A hanging bird feeder has a gable roof in two halves. The rear half is fixed and the front one is the lid; one design should serve as both, 40,000 a year. Datum: the line where the undersides meet, at mid-length.

- Each half lies at 27° on two walls, 18 mm thick, centred 108 mm either side.
- It must keep rain off rails 83.5 mm out from the ridge plane and off suet cages that reach 159.4 mm from mid-length.
- The halves lie 0.6 mm apart at the ridge. Two butt hinges join them there, centred 89 mm either side: 44 mm long, leaves 16 mm wide measured from the pin, 3.6 mm thick when folded. The pin lies 1.5 mm above the ridge. Their 2 x 16 mm screws sit 14 mm either side of the hinge's centre, 11 mm below the pin.
- Outboard of each hinge a 2.5 mm cable rises through the ridge.
- One hand lifts the lid at the eave with at most 5 N.
- The carton allows 380 x 240 mm over the whole roof.

Pine, 18 mm thick and 335 mm long, covers the cages with 8 mm to spare at each end. The drip edge lies 17 mm outside the rails. The piece weighs about 0.33 kg, so as a lid it takes 0.33 x 9.81 / 2 = 1.6 N at the eave.

The thickness follows from the hinge. The ridge bevel is 17.5 mm high and the leaf ends 3 mm above its lower edge; on a 15 mm board the leaf would overhang.

The board is ripped with both bevels. It then lies on a 6° wedge while a router cuts five bands, 24 mm apart. Each stands 2.5 mm proud of the next one down, so water drips from step to step. The eave's upper edge is rounded to 4 mm.

A folded hinge would hold the ridge open by 3.6 mm. A housing 1.5 mm deep near each end of the bevel takes it in, and runs on past the hinge to make room for the cable. Run out at the gable, it would leave a slot 2 x 1.5 + 0.6 = 3.6 mm wide in the ridge, right over the suet. So each housing stops 122 mm from mid-length, just past the cable, which reaches 120.3 mm; from there to the gable the bevels close to 0.6 mm. Past the hinge 122 - 111 = 11 mm of the slot remains, 6 mm over the wall and 5 mm beyond it. The cable fills part of this, but a little rain can still run in there. Four 1.4 mm pilots guard against splitting.

CAD program (CadQuery, mm):

```python
"""Roof half. Lies on its underside; y runs down the slope from the ridge's lower edge."""

import cadquery as cq
from math import cos, radians, sin, tan

LENGTH = 335  # rails and roof
FLOOR_T = 19
EDGE_R = 4  # outer edges of the rails, and the eaves
WALL_H = 180  # to where the slopes meet, under the roof
SLOPE = 27
ROOF_T = 18  # over the crests of the bands
BANDS, BAND_PITCH, BAND_ANGLE = 5, 24, 6
EAVE_CREST = 111  # down the slope from the ridge's lower edge
RIDGE_GAP = 0.6  # over the hopper the bevels close against the rain
HINGE_X = 89
HINGE_L = 44
KNUCKLE_D = 3.6
PIN_RISE = 1.5  # above the ridge
LEAF_HOLE_X, LEAF_HOLE_DROP = 14, 11  # from the hinge's middle; below the pin
HINGE_PILOT = (1.4, 11)
HOUSING_FROM = HINGE_X - HINGE_L / 2 - 0.5  # the hinge has play to the shoulder
HOUSING_TO = 122  # just past the cable; from here to the gable the bevels close over the suet
HOUSING_DEPTH = (KNUCKLE_D - RIDGE_GAP) / 2  # in each bevel, for the folded hinge
RIDGE_Z = FLOOR_T + WALL_H - RIDGE_GAP / 2 * tan(radians(SLOPE))  # lower edge of the bevels
CRESTS = [EAVE_CREST - k * BAND_PITCH for k in range(BANDS)]  # from the eave up
STEP = BAND_PITCH * sin(radians(BAND_ANGLE))
BEVEL_H = (ROOF_T - CRESTS[-1] * tan(radians(BAND_ANGLE))) * cos(radians(BAND_ANGLE)) / cos(radians(SLOPE - BAND_ANGLE))
PIN_Z = RIDGE_Z + BEVEL_H + PIN_RISE
SIDES = (-1, 1)
# the ridge face of a roof half, with y up from its lower edge
BEVEL = cq.Plane(origin=(0, 0, 0), xDir=(1, 0, 0), normal=(0, -cos(radians(SLOPE)), -sin(radians(SLOPE))))
HINGE_HOLES = [(h * HINGE_X + s * LEAF_HOLE_X, PIN_Z - LEAF_HOLE_DROP - RIDGE_Z) for h in SIDES for s in SIDES]

band = radians(BAND_ANGLE)
outline = [(0, 0), (EAVE_CREST + ROOF_T * tan(band), 0), (EAVE_CREST, ROOF_T)]
for crest in CRESTS[1:]:
    outline += [(crest + STEP * sin(band), ROOF_T - STEP * cos(band)), (crest, ROOF_T)]
outline.append((-BEVEL_H * sin(radians(SLOPE)), BEVEL_H * cos(radians(SLOPE))))

roof = (
    cq.Workplane("YZ", origin=(-LENGTH / 2, 0, 0))
    .polyline(outline)
    .close()
    .extrude(LENGTH)
    .edges("|X")
    .edges(cq.selectors.NearestToPointSelector((0, EAVE_CREST, ROOF_T)))
    .fillet(EDGE_R)
)
housings = (
    cq.Workplane(BEVEL)
    .pushPoints([(s * (HOUSING_TO + HOUSING_FROM) / 2, 0) for s in SIDES])
    .rect(HOUSING_TO - HOUSING_FROM, 3 * BEVEL_H)
    .extrude(-HOUSING_DEPTH)
)
pilots = (
    cq.Workplane(BEVEL)
    .workplane(offset=-HOUSING_DEPTH)
    .pushPoints(HINGE_HOLES)
    .circle(HINGE_PILOT[0] / 2)
    .extrude(-HINGE_PILOT[1])
)

result = roof.cut(housings).cut(pilots)
```
